A patient table rises on a scissor. Two of these members join its inner pair of arms into one frame.

- Arms: steel plates 15.9 thick, inner faces 332.5 mm apart, 1000 mm between end axes. The members sit 560 and 820 mm from the fixed pivot, on the arms' centre line. The arms are about 74 mm high at 820 and higher at 560.
- The patient, 2200 N, may lie up to 0.5 m off the centre line. The arms must stay parallel, or the table rolls.
- The lifting actuator pushes with 8 kN on two lugs at the middle of the member at 560, on a pin 70 mm beyond its axis.
- Permanent joints; indoors; 240 a year.

Twist governs here, not bending. When the patient lies to one side, one arm tries to sink and winds the ties up. A closed tube of 70 x 70 x 4 has a torsion constant of 66³ x 4 = 1.15e6 mm⁴. A channel of the same size and gauge has about 4e3, so it would let the table roll.

70 mm is also the largest standard tube that fits within the arm's 74 mm at the outer place.

The actuator's 8 kN bends the tube between the arms with about 580 N m. With the table low the push is 39° off square to the tube's face, so a corner 46 mm from the bending axis takes the most. On 721,000 mm⁴ that is 37 MPa, little for S355.

The tie is stock tube, sawn square to 332.5 mm and welded to the arms. The arms close both ends, so a 5.5 mm hole in one wall lets the hot air out while the last seam is welded.

Fillets all round would not fit the tie at 820: the arm stands only 1 to 3 mm proud of its upper and lower walls, and a fillet on a 4 mm wall needs about 4 mm. So both ends of these two walls are bevelled 3 mm at 45° and butt-welded to the arms, which takes no room outside the tube; the side walls have fillets. The tie at 560 has room for fillets, but is bevelled and welded alike, so that both are one part.

CAD program (OpenSCAD, mm):

```openscad
// Inner tie.

$fn = 96;
eps = 0.01;

DISC = 15.88;
TRACK_Y = [203, 238];
ARM_T = DISC;
BUSH_FLANGE = [30, 1.5];
SIDE_ROOM = 1;
ARM_STEP = ARM_T + BUSH_FLANGE[1] + SIDE_ROOM;  // from one layer of the scissor to the next
OUTER_ARM_Y = TRACK_Y[0] - ARM_STEP;
INNER_ARM_Y = OUTER_ARM_Y - ARM_STEP;
TIE_W = 70;
TIE_WALL = 4;
TIE_BEVEL = 3;  // for butt welds, where the arm leaves no room for a fillet

module rounded_square(width, r) {
    offset(r = r)
        square(width - 2 * r, center = true);
}

module chamfered_rectangle(length, width, c) {
    hull() {
        square([length - 2 * c, width], center = true);
        square([length, width - 2 * c], center = true);
    }
}

module tie(half) {
    difference() {
        intersection() {
            rotate([90, 0, 0])
                linear_extrude(2 * half, center = true)
                    difference() {
                        rounded_square(TIE_W, 2 * TIE_WALL);
                        rounded_square(TIE_W - 2 * TIE_WALL, TIE_WALL);
                    }
            // drawn 1 larger all round, so that only its corners cut
            rotate([90, 0, 90])
                linear_extrude(2 * TIE_W, center = true)
                    chamfered_rectangle(2 * half + 2, TIE_W + 2, TIE_BEVEL + 2);  // bevels the ends of the upper and lower walls
        }
        translate([0, half / 2, -TIE_W / 2 - eps])
            cylinder(d = 5.5, h = TIE_WALL + 2 * eps);  // vent for welding
    }
}

tie(INNER_ARM_Y);
```
